- Hangs a sweeper's single front caster under its frame.
- Datum: the floor under the caster's swivel axis.
- Above: two 30 mm square tubes run across the machine, their centres 102 mm ahead of and behind the axis. Their undersides are at 302 mm and their tops at 332 mm.
- Below: a steel pad that takes the caster's bolts, 116 mm wide and 134 mm long, centred on the axis with its top at 200 mm. It is welded on.
- Loads: 1,120 N at rest, on a wheel that trails 56 mm off the axis, and three times that in a shock; 1,000 N fore and aft at the wheel's hub, 76 mm up.
- Wet, gritty surroundings; coated with the frame.
- 200 a year.

The top of the caster's pad lies 102 mm below the tubes, so something must bridge that height and still resist a shove from a kerb. A U of 4 mm S235, cut and bent twice, does it in one piece. It measures 174 mm outside, which just fills the space between the tubes. The legs overlap the tubes' sides by 24 mm for the welds.

The U is 180 mm wide, 32 mm more than the pad on each side, which leaves room for the pad's weld. In a shock the leg nearer the wheel carries 3,360 × (85 + 56) / 170 = 2,800 N, 18 mm from the pad's edge: 50 N m, or 105 MPa in the floor's 480 mm³. A 1,000 N shove bends the 100 mm legs with about 25 N m, or 52 MPa. Sideways the wide legs work in their own plane.

The part in build123d (millimetres):

```python
"""Caster bracket. The nose points to -y, and the origin lies on the floor, 655 mm behind the caster's swivel axis."""

from build123d import *

TUBE = 30
CROSS_Y = (145, -170, -553, -757, -300)
CASTER_BRACKET, CASTER_BRACKET_T = (180, 326), 4  # width and top
CASTER_H = 188
CASTER_PAD = (116, 134, 12)
Z = Vector(0, 0, 1)


def rounded(corners):
    """An outline through corners (u, v, radius)."""
    points = [c[:2] for c in corners]
    clockwise = sum(a[0] * b[1] - a[1] * b[0] for a, b in zip(points, points[1:] + points[:1])) < 0
    with BuildSketch() as outline:
        Polygon(*(points[::-1] if clockwise else points), align=None)
        for u, v, *radius in corners:
            if radius and radius[0]:
                fillet(outline.vertices().sort_by_distance((u, v, 0))[0], radius[0])
    return outline.sketch


def bent_section(points, thickness, radius):
    """The section of a bent sheet: points lie on one face, and the metal is to the left of the way along them."""
    p = [Vector(*q) for q in points]
    ways = [(b - a).normalized() for a, b in zip(p, p[1:])]
    near, far = [], []
    for here, before, after in zip(p, ways[:1] + ways, ways + ways[-1:]):
        turn = before.cross(after).Z
        other = here + Z.cross(before + after) * (thickness / (1 + before.dot(after)))
        radii = (0, 0) if abs(turn) < 1e-6 else (radius + thickness, radius) if turn > 0 else (radius, radius + thickness)
        near.append((here.X, here.Y, radii[0]))
        far.append((other.X, other.Y, radii[1]))
    return rounded(near + far[::-1])


(width, top), front, rear, floor = CASTER_BRACKET, CROSS_Y[3] + TUBE / 2, CROSS_Y[2] - TUBE / 2, CASTER_H + CASTER_PAD[2]
with BuildPart() as bracket:
    with BuildSketch(Plane.YZ):
        add(bent_section([(front, top), (front, floor), (rear, floor), (rear, top)], CASTER_BRACKET_T, CASTER_BRACKET_T))
    extrude(amount=width / 2, both=True)

result = bracket.part
```
